A pinion, 3.00 mm in the bore and 10.8 mm long, idles on this fixed shaft across the 12 mm air cylinder of a gripper with an aluminium body, of which 1,200 are built a year. Depths count from the body's side face, where the shaft goes in: a clear 3.3 mm hole down to 9 mm, a 3.2 H7 seat from 9 to 13, the cylinder from 13 to 25 with the pinion at its middle, and a 2.5 H7 seat from 25 to 28.3, with a drilled end to 29.3, which a 2 mm hole for a knock-out punch opens to the far side face. The pinion is held loose in the cylinder while the shaft is pressed through it; the shaft bears 222 N across, and both seats must hold 8 bar at up to 35 °C.

The shaft has to find a loose pinion, carry it and seal two holes. Steps do all three. From the head it measures 3.23, 2.985 and 2.53 mm, and it ends in a blunt point 1 mm across.

The steps are placed so that the point is through the pinion before either seat grips. The fitter can still feel and correct the shaft at that moment; only the last 3.5 mm or so needs the press.

The 0.03 mm of interference seals without a ring or sealant. At the widest fits 0.01 mm is left, and 15 degrees of warming costs under 0.001 mm of it.

The pinion runs on the middle step with 0.015 mm of play. Taken as a simple beam, 222 N over a 12.5 mm span gives at most 222 x 12.5 / 4 / 2.61 = 270 MPa. I use 100Cr6, turned, hardened for wear, and ground on all three diameters in one plunge, so that they are concentric.

The part in build123d (millimetres):

```python
"""Pinion shaft, along z from its head, which sits 1 mm below the body's side face: depth = z + 1."""

from build123d import *

LEAD_IN = 0.3
EDGE_BREAK = 0.2
CLOSE = 0.015
PINION_BORE = 3
SHAFT_HEAD_SEAT = 3.2
SHAFT_TAIL_SEAT = 2.5
SHAFT_PRESS = 0.03  # its seats also seal the air cylinder, and stay tight when warm and at their widest
SHAFT_STEPS = [(SHAFT_HEAD_SEAT + SHAFT_PRESS, 11.8), (PINION_BORE - CLOSE, 23.6), (SHAFT_TAIL_SEAT + SHAFT_PRESS, 27.3)]  # diameter, end
SHAFT_L, SHAFT_TIP_D = 28.3, 1


def half_section(points):
    """A sketch of (radius, z) corners, to be revolved about z."""
    with BuildSketch(Plane.XZ) as section:
        Polygon(*points, align=None)
    return section.sketch


def shaft_outline():
    """The pinion shaft's (radius, z) corners from head to tip; each step leads in by a cone."""
    (head, head_end), (journal, journal_end), (tail, tail_end) = [(d / 2, z) for d, z in SHAFT_STEPS]
    return [(head - EDGE_BREAK, 0), (head, EDGE_BREAK), (head, head_end - LEAD_IN), (journal, head_end),
            (journal, journal_end - LEAD_IN), (tail, journal_end), (tail, tail_end), (SHAFT_TIP_D / 2, SHAFT_L)]


with BuildPart() as shaft:
    revolve(half_section([(0, 0), *shaft_outline(), (0, SHAFT_L)]), Axis.Z)

result = shaft.part
```
